An upright oil separator tank, built 400 times a year, needs an end at its top and bottom, and one design should serve both, so 800 are made. The shell is 220 mm outside with a 4 mm wall, and the tank holds air and oil at up to 14 bar and about 110 °C. On the centre line, a 38 mm pipe is welded into the upper end and carries about 12 kg of filters, while the lower end takes a drain socket of 38 mm with a 44 mm shoulder that rests on the outside. A 108 mm tube hangs inside the upper end, round the centre. Each end may add 80 mm to the tank's height.

A flat disc would bend under 14 bar, and a hemisphere, 110 mm high, would not fit in 80 mm. This end is a shallow cone with rounded corners, 70 mm high.

It is S235, 4 mm thick like the shell, so the two edges meet evenly at the weld. Spinning forms it over one simple former, which suits 800 a year.

The middle is flat for 52 mm, enough to seat the 44 mm shoulder, and has a 38.25 mm hole for pipe or socket. The straight cone beyond it gives the 108 mm tube a plain seat. A knuckle of 35 mm inside radius leads into a straight rim about 10 mm long, which keeps the weld out of the curve.

The cone is stressed most at its outer edge, 88 mm from the axis: 1.4 x 88 / (4 x cos 64.7°) = 72 MPa. The knuckle also bends, so the welded tank gets a pressure test.

CAD program (OpenSCAD, mm):

```openscad
// Tank head.

$fn = 180;

TANK_R = 110;
TANK_T = 4;
HEAD_H = 70;
TUBE_D = 38;
SEAT = 0.25;

HEAD_LINE = [[(TUBE_D + SEAT) / 2, 0], [36, 0], [TANK_R, 35], [TANK_R, HEAD_H]];
HEAD_RADII = [40, 35];

function heading(p, q) = atan2(q.y - p.y, q.x - p.x);
function left(a) = [-sin(a), cos(a)];

// Section of a folded sheet, whose metal lies left of the corners; the inside radii are t unless radii are given.
module bent(t, corners, radii = undef) {
    last = len(corners) - 1;

    // points along one face, each with the heading of the sheet there
    out = [
        [corners[0], heading(corners[0], corners[1])],
        for (i = [1 : last - 1])
            let (
                come = heading(corners[i - 1], corners[i]),
                go = heading(corners[i], corners[i + 1]),
                turn = (go - come + 540) % 360 - 180,
                r = (is_undef(radii) ? t : radii[i - 1]) + (turn > 0 ? t : 0),
                setback = r * tan(abs(turn) / 2),
                to_centre = sign(turn) * r,
                centre = corners[i] - setback * [cos(come), sin(come)] + to_centre * left(come),
                steps = ceil(abs(turn) * $fn / 360)
            )
            for (k = [0 : steps])
                let (a = come + turn * k / steps)
                [centre - to_centre * left(a), a],
        [corners[last], heading(corners[last - 1], corners[last])]
    ];

    // out along one face and back along the other
    polygon(concat(
        [for (s = out) s[0]],
        [for (i = [len(out) - 1 : -1 : 0]) out[i][0] + t * left(out[i][1])]
    ));
}

module head() {
    rotate_extrude()
        bent(TANK_T, HEAD_LINE, radii = HEAD_RADII);
}

head();
```
